The body is the fixed frame of a piezo mirror tilter working from -10 to 70 °C; 400 are needed a year. Measured from its centre and feet, it holds four ceramic stacks, 5 x 5 x 36 mm, upright at x ±8.7, y ±5.6, their lower ends at 5.5 and each pressed with 270 N onto an M4 x 0.5 adjusting screw; four 9 mm wide levers sit at height 44.2 on M2 screws at x ±13.8, y ±3.3 and ±7.9, and a frame at height 41 pulls up with 72 N on each M1.6 screw at ±13.95, ±11.95. M2.5 screws fix it from below on 28 x 22 mm or from -x at y ±5, heights 11 and 31; 34 x 30 mm covers enclose it above 4.5; a wiring board goes in front, an 8 mm cable ferrule and M4 earth screw behind at 21 and 10.5.

The stacks decide the material. Over 50 K, aluminium would grow about 25 µm more than titanium along their 36 mm and strain the levers. Grade 2 titanium is also far lighter than steel.

The body is milled from bar on all six sides. The stack pockets are 7 mm wide and open to front or rear, so short cutters reach them; a core and ribs remain between them. Side walls 3.5 mm thick carry the levers. A key 2.2 mm wide and 0.8 mm high on each wall sets the levers' sideways place.

Under each stack the floor keeps 3.4 mm for the fine thread. A cross 0.5 mm deep leaves four feet, so the base bears only at its screws. On the side, two chevron pads stand 0.5 mm proud of the covers, so a bracket touches the body alone. A lug at the back gives the ferrule a seat 7.5 mm deep and the earth screw 6 mm of thread.

The part in FreeCAD (millimetres):

```python
"""Body."""

import math

import FreeCAD as App
import Part
from FreeCAD import Vector

WIDTH, DEPTH, HEIGHT = 34, 30, 56
COVER_BOTTOM = 4.5
SEAM = 0.1  # gap between the covers, and between them and the body
FLANGE, FLANGE_CHAMFER = COVER_BOTTOM - SEAM, 0.2
RELIEF_W, RELIEF_H = 16.5, 0.5  # the cross between the four feet
NOTCH_W, NOTCH_TOP = 17.5, 40  # the covers leave the mounting strip bare
STRIP_Y, STRIP_TOP = NOTCH_W / 2 - SEAM, NOTCH_TOP - SEAM
EDGE_BREAK = 0.2  # round both mounting pads
PAD_H, PAD_W, PAD_SLOPE, PAD_END_Y, PAD_END_DROP, PAD_FILLET = 0.5, 3.6, 40, 5.8, 0.4, 2.1
SIDE_MOUNT_Y, SIDE_MOUNT_Z = 5, (11, 31)  # side mount: four M2.5 on 10 x 20
VENT_D, VENT_Y = 1.2, 3
COVER_SCREW_X, ROW_Z = 14.1, (7, 35.2)  # the rows of cover screws and of vents
FOOT_MOUNT_X, FOOT_MOUNT_Y = 14, 11  # bottom mount: four M2.5 on 28 x 22
COVER_WALL = 1.2
COVER_FACE = 1.5
METRIC = {1.6: (0.35, 1.25, 1.8, 1.8), 2: (0.4, 1.6, 2.2, 2.2), 2.5: (0.45, 2.05, 2.7, 2.9), 4: (0.7, 3.3, 4.3, 4.4)}
LEAD_IN = 0.3  # chamfer on pilots and seats
DRILL_POINT = 0.3  # height of a 118 degree point, in diameters
COVER_THREAD, LEVER_THREAD, FRAME_THREAD, BOARD_THREAD = 3.1, 4.4, 3.6, 4.1  # depths
SIDE_THREAD, FOOT_THREAD, EARTH_THREAD = 3.8, 4, 6  # depths
STACK_X, STACK_Y, STACK_Z = 8.7, 5.6, 5.5
END_W = 6.4  # of the dome piece, and of the lever's pad
DOME_H = 1.5
ADJUSTER_D = 4
ADJUSTER_MOUTH = 4.4
ADJUSTER_TOP = STACK_Z - DOME_H
SEAT_D, SEAT_Z = END_W + 0.3, ADJUSTER_TOP - 0.1
BODY_X, BODY_Y = WIDTH / 2 - COVER_WALL - SEAM, DEPTH / 2 - COVER_FACE
BODY_TOP, CORE_TOP, BODY_FILLET = 41, 40.5, 1.3
POCKET_W, POCKET_R = 7, 2.1
CORE_X, WALL_X, RIB_Y = STACK_X - POCKET_W / 2, STACK_X + POCKET_W / 2, STACK_Y - POCKET_W / 2
LEVER_SEAT, LEVER_SEAT_Y, KEY_H = 44.2, 10.45, 0.8
STOP_X, STOP_GAP = 3, 0.4  # the core's crest catches a lever's nose if its stack is missing or set low
BOARD_SEAT_Y, BAY_Y, BAY_Z0, BAY_Z1 = -4.5, -RIB_Y, 8.6, 39.2  # wiring bay behind the board
BAY_LEFT_Z0 = 5.6  # its left half runs lower, behind the longer column of sockets
WINDOW_W, WINDOW_Z0, WINDOW_Z1 = 7.6, 31, 38.6  # way for the rear stacks' leads
LUG_TOP, CORE_BACK_Y = 27.5, 8.5  # the rear lug takes the cable and the earth screw
CABLE_Z, EARTH_Z, CABLE_BORE = 21, 10.5, 6
FERRULE_D, FERRULE_SEAT, LOCK_Y, LOCK_THREAD = 8, 7.5, 11.5, 2
LEVER_W = 9
LEVER_TOP = 51.2
LIP_H = 0.5
NOSE_BOTTOM = LEVER_SEAT - LIP_H
LEVER_SCREW_X = 13.8
LEVER_SCREW_Y = 2.3
KEY_Y, STOP_Z = STACK_Y - LEVER_W / 2, NOSE_BOTTOM - STOP_GAP
FRAME_SCREW_X = 13.95
FRAME_SCREW_Y = 11.95
BOARD_Z = 23.9
BOARD_SCREW_PITCH = 34.4
SOCKET_X = 2.15
BOARD_SCREWS = [(SOCKET_X, BOARD_Z - BOARD_SCREW_PITCH / 2), (0, BOARD_Z + BOARD_SCREW_PITCH / 2)]  # the lower one lies under the shorter column
CORNERS = [(1, 1), (-1, 1), (-1, -1), (1, -1)]  # stacks 1 and 3 drive axis 1, stacks 2 and 4 axis 2


def block(x0, x1, y0, y1, z0, z1):
    return Part.makeBox(x1 - x0, y1 - y0, z1 - z0, Vector(x0, y0, z0))


def polygon(points):
    return Part.Face(Part.makePolygon(points + points[:1]))


def rounded(*corners):
    """A face in x and z with square corners; a corner's third number is its fillet radius."""
    points = [Vector(corner[0], 0, corner[1]) for corner in corners]
    edges, ends = [], []
    for i, corner in enumerate(corners):
        point = points[i]
        if len(corner) == 2:
            ends.append((point, point))
            continue
        radius = corner[2]
        back = (points[i - 1] - point).normalize()
        ahead = (points[(i + 1) % len(points)] - point).normalize()
        start, end = point + back * radius, point + ahead * radius
        middle = point + (back + ahead) * (radius * (1 - math.sqrt(0.5)))
        edges.append(Part.Arc(start, middle, end).toShape())
        ends.append((start, end))
    for i in range(len(ends)):
        edges.append(Part.LineSegment(ends[i - 1][1], ends[i][0]).toShape())
    return Part.Face(Part.Wire(Part.sortEdges(edges)[0]))


def turned(*outline):
    """A solid of revolution about z from its (radius, z) outline."""
    face = polygon([Vector(r, 0, z) for r, z in outline])
    return face.revolve(Vector(0, 0, 0), Vector(0, 0, 1), 360)


def drilled_depth(size, depth):
    """Depth of the tap drill's full diameter under a thread of that depth."""
    return round(depth + 1.5 * METRIC[size][0] + 0.05, 1)


def tapped(size, depth, flat=False):
    """A blind tapped hole with its mouth at the origin, running down."""
    _, core, _, mouth = METRIC[size]
    floor = -drilled_depth(size, depth)
    tip = floor if flat else floor - DRILL_POINT * core
    return turned((0, tip), (core / 2, floor), (core / 2, -depth), (size / 2, -depth), (size / 2, (size - mouth) / 2), (mouth / 2, 0), (0, 0))


def countersunk(size, mouth, depth):
    """A plain hole with a 90 degree countersink at the origin, running down."""
    return turned((0, -depth), (size / 2, -depth), (size / 2, (size - mouth) / 2), (mouth / 2, 0), (0, 0))


def facing(direction, *points):
    """Places for holes or screws whose heads look that way."""
    turn = App.Rotation(Vector(0, 0, 1), Vector(*direction))
    return [App.Placement(Vector(*point), turn) for point in points]


def placed(shape, places):
    return [shape.transformed(place.toMatrix()) for place in places]


SIDE_MOUNTS = [(-WIDTH / 2 - PAD_H, s * SIDE_MOUNT_Y, z) for z in SIDE_MOUNT_Z for s in (-1, 1)]
FOOT_MOUNTS = [(sx * FOOT_MOUNT_X, sy * FOOT_MOUNT_Y, 0) for sx, sy in CORNERS]
VENTS = [(s * VENT_Y, z) for z in ROW_Z for s in (-1, 1)]
COVER_SCREWS = [(s * COVER_SCREW_X, z) for z in ROW_Z for s in (-1, 1)]
STACKS = [(sx * STACK_X, sy * STACK_Y) for sx, sy in CORNERS]
LEVER_SCREWS = [(sx * LEVER_SCREW_X, sy * STACK_Y + s * LEVER_SCREW_Y) for sx, sy in CORNERS for s in (-1, 1)]
FRAME_SCREWS = [(sx * FRAME_SCREW_X, sy * FRAME_SCREW_Y) for sx, sy in CORNERS]


def chevron():
    """A mounting pad, about the middle of its row of threads."""
    slope = math.radians(PAD_SLOPE)
    radius = PAD_W / 2
    along = Vector(0, math.cos(slope), -math.sin(slope))
    normal = Vector(0, math.sin(slope), math.cos(slope))
    apex = Vector(0, 0, PAD_END_Y * math.tan(slope) - PAD_END_DROP)
    end = Vector(0, PAD_END_Y, -PAD_END_DROP)
    notch = apex - Vector(0, 0, (radius + PAD_FILLET) / math.cos(slope))  # centre of the fillet
    right = [apex + normal * radius, end + normal * radius, end + along * radius, end - normal * radius, notch + normal * PAD_FILLET]
    left = [Vector(0, -p.y, p.z) for p in right]
    edges = [
        Part.Arc(left[0], apex + Vector(0, 0, radius), right[0]).toShape(),
        Part.Arc(left[4], notch + Vector(0, 0, PAD_FILLET), right[4]).toShape(),
    ]
    for a, b, c, d, e in (right, left):
        edges += [Part.LineSegment(a, b).toShape(), Part.Arc(b, c, d).toShape(), Part.LineSegment(d, e).toShape()]
    return Part.Face(Part.Wire(Part.sortEdges(edges)[0]))


def lug_outline():
    """The rear lug."""
    half = [(STACK_X + POCKET_W / 4, RELIEF_H), (STACK_X + POCKET_W / 4, FLANGE), (CORE_X, FLANGE, POCKET_R), (CORE_X, LUG_TOP, POCKET_R)]
    return rounded(*half, *[(-corner[0], *corner[1:]) for corner in reversed(half)])


def pocket_outline():
    """A stack's pocket, about x = 0; it runs out at the top."""
    u = POCKET_W / 2
    return rounded((-u, FLANGE, POCKET_R), (u, FLANGE, POCKET_R), (u, LEVER_TOP), (-u, LEVER_TOP))


def window_outline():
    u = WINDOW_W / 2
    return rounded(*[(x, z, POCKET_R) for x, z in ((-u, WINDOW_Z0), (u, WINDOW_Z0), (u, WINDOW_Z1), (-u, WINDOW_Z1))])


# Base flange on four feet
body = block(-WIDTH / 2, WIDTH / 2, -DEPTH / 2, DEPTH / 2, 0, FLANGE)
body = body.makeChamfer(FLANGE_CHAMFER, [e for e in body.Edges if e.BoundBox.ZLength > FLANGE / 2])
body = body.cut(block(-RELIEF_W / 2, RELIEF_W / 2, -DEPTH / 2, DEPTH / 2, 0, RELIEF_H))
body = body.cut(block(-WIDTH / 2, WIDTH / 2, -RELIEF_W / 2, RELIEF_W / 2, 0, RELIEF_H))

# The block inside the covers, with a seat and a key for the levers on each side wall
key_top = LEVER_SEAT + KEY_H
half = [
    (BODY_Y, CORE_TOP),
    (BODY_Y, BODY_TOP),
    (LEVER_SEAT_Y, BODY_TOP),
    (LEVER_SEAT_Y, LEVER_SEAT - LEAD_IN),
    (LEVER_SEAT_Y - LEAD_IN, LEVER_SEAT),
    (KEY_Y, LEVER_SEAT),
    (KEY_Y, key_top - LEAD_IN),
    (KEY_Y - LEAD_IN, key_top),
]
wall_outline = half + [(-y, z) for y, z in reversed(half)]
walls = [
    polygon([Vector(x, y, z) for y, z in wall_outline]).extrude(Vector(BODY_X - WALL_X, 0, 0))
    for x in (-BODY_X, WALL_X)
]
core = block(-BODY_X, BODY_X, -BODY_Y, BODY_Y, FLANGE, CORE_TOP)
crest = block(-STOP_X, STOP_X, -BODY_Y, BODY_Y, CORE_TOP, STOP_Z)
body = body.fuse([core, crest] + walls).removeSplitter()

fillet_x, fillet_z = -BODY_X - BODY_FILLET, FLANGE + BODY_FILLET
reach = BODY_FILLET * math.sqrt(0.5)
foot = Vector(fillet_x, -BODY_Y, FLANGE)
corner = Vector(-BODY_X, -BODY_Y, FLANGE)
head = Vector(-BODY_X, -BODY_Y, fillet_z)
fillet_wire = Part.Wire([
    Part.LineSegment(foot, corner).toShape(),
    Part.LineSegment(corner, head).toShape(),
    Part.Arc(head, Vector(fillet_x + reach, -BODY_Y, fillet_z - reach), foot).toShape(),
])
body = body.fuse(Part.Face(fillet_wire).extrude(Vector(0, 2 * BODY_Y, 0))).removeSplitter()

# Mounting strip with its two chevron pads
body = body.fuse(block(-WIDTH / 2, -BODY_X, -STRIP_Y, STRIP_Y, FLANGE, STRIP_TOP)).removeSplitter()
pad = chevron().extrude(Vector(-PAD_H, 0, 0))
pad = pad.makeChamfer(EDGE_BREAK, [e for e in pad.Edges if e.CenterOfMass.x < -0.9 * PAD_H])
body = body.fuse([pad.translated(Vector(-WIDTH / 2, 0, z)) for z in SIDE_MOUNT_Z])

# Four stack pockets
for side in (-1, 1):
    for x in (-STACK_X, STACK_X):
        pocket = pocket_outline().extrude(Vector(0, side * DEPTH / 2, 0))
        body = body.cut(pocket.translated(Vector(x, side * RIB_Y, 0)))

# Front of the core: board seat and wiring bay
body = body.cut(block(-STACK_X, STACK_X, BOARD_SEAT_Y - DEPTH / 2, BOARD_SEAT_Y, FLANGE, HEIGHT))
bay = rounded(
    (-STACK_X, BAY_LEFT_Z0),
    (0, BAY_LEFT_Z0, POCKET_R),
    (0, BAY_Z0),
    (STACK_X, BAY_Z0),
    (STACK_X, BAY_Z1),
    (-STACK_X, BAY_Z1),
).extrude(Vector(0, -DEPTH / 2, 0))
body = body.cut(bay.translated(Vector(0, BAY_Y, 0)))

# Back of the core: the lug, and the window above it
body = body.cut(block(-STACK_X, STACK_X, CORE_BACK_Y, CORE_BACK_Y + DEPTH / 2, LUG_TOP - POCKET_R, HEIGHT))
lug = lug_outline().extrude(Vector(0, DEPTH / 2 - CORE_BACK_Y, 0))
body = body.fuse(lug.translated(Vector(0, CORE_BACK_Y, 0)))
window = window_outline().extrude(Vector(0, DEPTH, 0))
body = body.cut(window.translated(Vector(0, -DEPTH / 2, 0))).removeSplitter()

# Under each stack: room for its dome piece, and the fine thread of its adjusting screw
body = body.cut([Part.makeCylinder(SEAT_D / 2, HEIGHT, Vector(x, y, SEAT_Z)) for x, y in STACKS])
adjuster = countersunk(ADJUSTER_D, ADJUSTER_MOUTH, SEAT_Z)
body = body.cut(placed(adjuster, facing((0, 0, -1), *[(x, y, RELIEF_H) for x, y in STACKS])))

# Cable way, with the ferrule's seat and the thread of its set screw
ferrule = countersunk(FERRULE_D, FERRULE_D + 2 * LEAD_IN, FERRULE_SEAT)
body = body.cut(placed(ferrule, facing((0, 1, 0), (0, DEPTH / 2, CABLE_Z))))
body = body.cut(Part.makeCylinder(CABLE_BORE / 2, DEPTH, Vector(0, DEPTH / 2, CABLE_Z), Vector(0, -1, 0)))
body = body.cut(Part.makeCylinder(LOCK_THREAD / 2, LUG_TOP - CABLE_Z, Vector(0, LOCK_Y, CABLE_Z)))

# Vents into the two left pockets; they are drilled while the side is still flat, before the pads are cut
body = body.cut([Part.makeCylinder(VENT_D / 2, WIDTH / 2, Vector(-STACK_X, y, z), Vector(-1, 0, 0)) for y, z in VENTS])

# Tapped holes
for hole, places in (
    (tapped(2.5, SIDE_THREAD, flat=True), facing((-1, 0, 0), *SIDE_MOUNTS)),
    (tapped(2.5, FOOT_THREAD), facing((0, 0, -1), *FOOT_MOUNTS)),
    (tapped(1.6, COVER_THREAD), facing((0, -1, 0), *[(x, -BODY_Y, z) for x, z in COVER_SCREWS])),
    (tapped(1.6, COVER_THREAD), facing((0, 1, 0), *[(x, BODY_Y, z) for x, z in COVER_SCREWS])),
    (tapped(1.6, BOARD_THREAD), facing((0, -1, 0), *[(x, BOARD_SEAT_Y, z) for x, z in BOARD_SCREWS])),
    (tapped(2, LEVER_THREAD), facing((0, 0, 1), *[(x, y, LEVER_SEAT) for x, y in LEVER_SCREWS])),
    (tapped(1.6, FRAME_THREAD), facing((0, 0, 1), *[(x, y, BODY_TOP) for x, y in FRAME_SCREWS])),
    (tapped(4, EARTH_THREAD), facing((0, 1, 0), (0, DEPTH / 2, EARTH_Z))),
):
    body = body.cut(placed(hole, places))

result = body
Part.show(result)
```
